Air enters and leaves a small pump through this part, which also closes the valves. Datum: the head's centre, on the face that meets a 1.5 mm rubber valve sheet. The 40 mm square valve plate below has a rim and bosses that rise past the sheet to the datum; it is held by M3 screws at (±16, ±16) and has a 2.35 mm keying hole at (11.5, −17.3). The inlet flap, 5 mm wide and centred at y = −5, shuts upward against this face over a point at x = 1. The outlet flap, at y = +5, hinges at x = −6 and opens upward by 5.5°, and its air must leave beyond its tip at x = 3.5. Two hoses of 5 mm bore and 8 mm outside push on from +X. A wall stands 9.3 mm above the datum. At 1 bar the chamber pushes with about 70 N. The air is moist; 3,000 are needed a year.

Ducts, valve seat and hose nozzles in one piece leave no joints to leak, so I mould it in glass-filled nylon. The wall is too close for upright nozzles, so both lie flat and point to +X, 12.5 mm apart, and a slide cores their bores. They are 6.5 mm across with a waist behind the barb. The higher duct reaches 8.1 mm, inside the 9.3 mm. The inlet port is 3 mm wide, so the 5 mm flap laps it by 1 mm each side. The outlet flap lifts into a pocket whose floor slopes with the open flap and so limits its lift; its air leaves through a second port at x = 4.5. A ridge 1.2 mm wide and 0.4 mm high seals round that pocket. A narrow ridge needs less force than a full face, and three ribs on the 3 mm plate resist the bowing that remains. A peg in the keying hole stops the cover going on turned.

CAD program (CadQuery, mm):

```python
"""Head cover."""

from math import copysign, radians, tan
import cadquery as cq

DRAFT = 1
FINE_DRAFT = 0.6
SIGNS = [(-1, -1), (1, -1), (1, 1), (-1, 1)]
M3_HOLE = 3.4
BARB_ROOT = 5.7
HEAD = 40
CASE_WALL = 2.5
HEAD_SCREWS = [(i * 16, j * 16) for i, j in SIGNS]
KEY = (11.5, -17.3)  # an off-centre peg lets the cover go on one way only
LAND_W = 1.2
LAND_H = 0.4
HEAD_T = 3
PORT_Y, PORT_D, FLAP_ROOT, SEAT_X, EXIT_X, FLAP_W, LIFT = 5, 3, -6, 1, 4.5, 5, 1
SLIT_W = FLAP_W + 2
FLAP_ROUND = 0.4
FLAP_OPEN = 5.5
PEG_D = 2
NOZZLE_D, NOZZLE_BORE, NOZZLE_L, NOZZLE_Y = 6.5, 3.6, 12, 6.25  # for 5 x 8 hose
NOZZLES = [(SEAT_X, -NOZZLE_Y, 4.4), (EXIT_X, NOZZLE_Y, 3.4)]  # suction and pressure: port, side and height; the pressure hose has a cable tie, so its nozzle lies lower


def slope(length, angle=DRAFT):
    return length * tan(radians(angle))


def turned(*points):
    """A body of revolution about Z from its half section (r, z)."""
    return cq.Workplane("XZ").polyline(points).close().revolve(360, (0, 0, 0), (0, 1, 0))


def peg(d, z0, z1, draft=FINE_DRAFT):
    """A boss or cored hole, d across at z0, that narrows toward z1."""
    return turned((0, z0), (d / 2, z0), (d / 2 - slope(abs(z1 - z0), draft), z1), (0, z1))


def nozzle(root, tip):
    """A hose nozzle along X with a waist behind its barb."""
    r, waist = NOZZLE_D / 2, BARB_ROOT / 2
    return turned(
        (0, root), (r, root), (r, tip - 9), (waist, tip - 8), (waist, tip - 4.2), (r, tip - 4), (r - 0.55, tip), (0, tip)
    ).rotate((0, 0, 0), (0, 1, 0), 90)


def nozzle_bore(end, tip):
    return peg(NOZZLE_BORE, tip, end).rotate((0, 0, 0), (0, 1, 0), 90)


def tongue(y, tip=EXIT_X + 2, width=SLIT_W):
    """The outline of the pocket into which a flap lifts."""
    r = FLAP_ROUND * width
    return (
        cq.Workplane("XY")
        .moveTo(FLAP_ROOT, y - width / 2)
        .lineTo(tip - r, y - width / 2)
        .tangentArcPoint((tip, y - width / 2 + r), relative=False)
        .lineTo(tip, y + width / 2 - r)
        .tangentArcPoint((tip - r, y + width / 2), relative=False)
        .lineTo(FLAP_ROOT, y + width / 2)
        .close()
    )


def pocket(y):
    """The room into which a flap lifts; its floor follows the open flap and limits its lift."""
    end = HEAD / 2
    under_flap = (
        cq.Workplane("XZ")
        .polyline([(FLAP_ROOT, 0), (end, 0), (end, 0.2 + slope(end - FLAP_ROOT, FLAP_OPEN)), (FLAP_ROOT, 0.2)])
        .close()
        .extrude(HEAD / 2, both=True)
    )
    return tongue(y).extrude(LIFT).intersect(under_flap)


def land(y):
    """The sealing ridge round a pocket; it is narrow so that the squeezed sheet does not bow the cover."""
    return tongue(y).offset2D(LAND_W).extrude(-LAND_H).cut(tongue(y).extrude(-LAND_H))


def duct(x, y, z):
    """The duct behind a nozzle, with drafted sides and a round top."""
    z0, h = HEAD_T - 1, z + 4.7 - HEAD_T
    w0, w1 = 7.6 / 2, 7.6 / 2 - slope(h)
    return (
        cq.Workplane("YZ", origin=(HEAD / 2, 0, 0))
        .polyline([(y - w0, z0), (y + w0, z0), (y + w1, z0 + h), (y - w1, z0 + h)])
        .close()
        .extrude(x - 2 - CASE_WALL - HEAD / 2)
        .edges("|X")
        .edges(">Z")
        .fillet(3.4)
    )


head = cq.Workplane("XY").box(HEAD, HEAD, HEAD_T, centered=(True, True, False)).edges("|Z").fillet(1.5)
ribs = (
    cq.Workplane("XY", origin=(0, 0, HEAD_T))
    .rarray(10.5, 1, 3, 1)
    .rect(1.8, HEAD - 2)
    .extrude(3.5, taper=DRAFT)
)
head = head.union(ribs)
for x, y, z in NOZZLES:
    head = (
        head.union(duct(x, y, z))
        .union(nozzle(HEAD / 2, HEAD / 2 + NOZZLE_L).translate((0, y, z)))
        .cut(nozzle_bore(x - 1, HEAD / 2 + NOZZLE_L).translate((0, y, z)))
        .cut(peg(PORT_D, 0, z + 0.5).translate((x, copysign(PORT_Y, y), 0)))
    )
head = head.cut(pocket(PORT_Y)).union(land(PORT_Y))
head = head.union(peg(PEG_D, 0, -PEG_D).translate((*KEY, 0)))
head = head.cut(cq.Workplane("XY").pushPoints(HEAD_SCREWS).circle(M3_HOLE / 2).extrude(HEAD_T))

result = head
```
